A digging arm swings on two bearing eyes behind an engine. This support carries the right-hand eye; 200 a year.

From the pivot's centre, forward and up positive, in mm:

- The eye bolts to the support's outer face with M12 at (-45, -88), (25, -95), (88, -58) and (86, -5).
- Two 60 mm square chassis tubes run across below, their tops at -270. They span 80 to 140 and 580 to 640 forward.
- The arm is lowered in from above. Its flange turns 14 inboard of the eye's face, with screw heads 8 high inside a circle of 117.
- Keep clear of the engine: sump from 640 forward, above -250; cylinder head from 290 forward, above -110, and its rocker cover from 264, above -103; silencer, 124 across, at (158, 50).
- The lift cylinder pushes the eye rearward with up to 13.3 kN.
- The cutter also pushes the eye sideways. A 6 mm gusset, welded to the back of the rear tube and reaching 72 outboard, is welded to the support's outer face at 74 to 80 forward, up to -122.
- Outdoors, in mud.

The push is rearward and 270 mm above the tubes, so a post on the rear tube alone would bend. I give it a strut to the front tube, both cut by laser from one 12 mm plate of S235 and welded to the tubes.

Taking the post's foot as a hinge, the strut pulls 13.3 kN × 270 / 180 = 20 kN. At its narrowest it is 36 × 12 mm, so it carries 46 MPa. It slopes under the cylinder head and ends 8 mm short of the sump.

Sideways the plate is weak: the post's 60 × 12 mm foot alone would yield at 235 × 1440 / 270 = 1250 N at the pivot. The gusset must be welded in before the arm is hung.

The head is a cradle, open above and behind, so the arm can come down into it. Its edges lie 64 mm from the pivot, 5 mm outside the turning screw heads. Twelve millimetres of plate leaves 2 mm to the flange and gives the M12 bolts a full diameter of thread, so no nuts are needed. The upper front corner is cut off to pass the silencer.

The model, in CadQuery:

```python
"""Right-hand support. x runs forward and y up, with the pivot's centre at PIVOT; z runs outboard, and the eye's face is at z = 12."""

import cadquery as cq

PIVOT = (-260, 500)
EYE_BOLTS = [(-45, -88), (25, -95), (88, -58), (86, -5)]  # from the pivot
TUBE, CROSS_Z, CROSS_Y = 60, 200, (350, 790)
RAIL_Z = CROSS_Z + TUBE
RAIL_Y = (-180, 930)
RAIL_TOP = RAIL_Z + TUBE / 2
REAR_TUBE_Y = RAIL_Y[0] + TUBE / 2
TOWER_T = 12

place = lambda points: [(PIVOT[0] + y, PIVOT[1] + z) for y, z in points]
head = place([(64, 22), (64, -35), (35, -64), (-69, -64), (-69, -104)])
top, front = CROSS_Z + TUBE / 2, CROSS_Y[0] + TUBE / 2 - 8  # short of the sump, with the engine pushed right back
foot = [(RAIL_Y[0], top), (front, top), (front, top + 32)]
window = (
    cq.Workplane("XY")
    .polyline([
        (RAIL_Y[0] + TUBE, 0),
        (CROSS_Y[0] - TUBE / 2, 0),
        (CROSS_Y[0] - TUBE / 2, top + 12),
        (REAR_TUBE_Y, 398),
        (REAR_TUBE_Y, RAIL_TOP),
        (RAIL_Y[0] + TUBE, top + 12),
    ])
    .close()
    .extrude(TOWER_T)
    .edges("|Z")
    .fillet(10)
)
edge = place([(112, -60), (112, 0), (98, 22)])

tower = (
    cq.Workplane("XY")
    .polyline(foot + edge + head)
    .close()
    .extrude(TOWER_T)
    .edges("|Z")
    .fillet(3)
    .faces(">Z")
    .workplane(origin=(0, 0, 0))
    .pushPoints(place(EYE_BOLTS))
    .hole(12)
    .cut(window)
)

result = tower
```
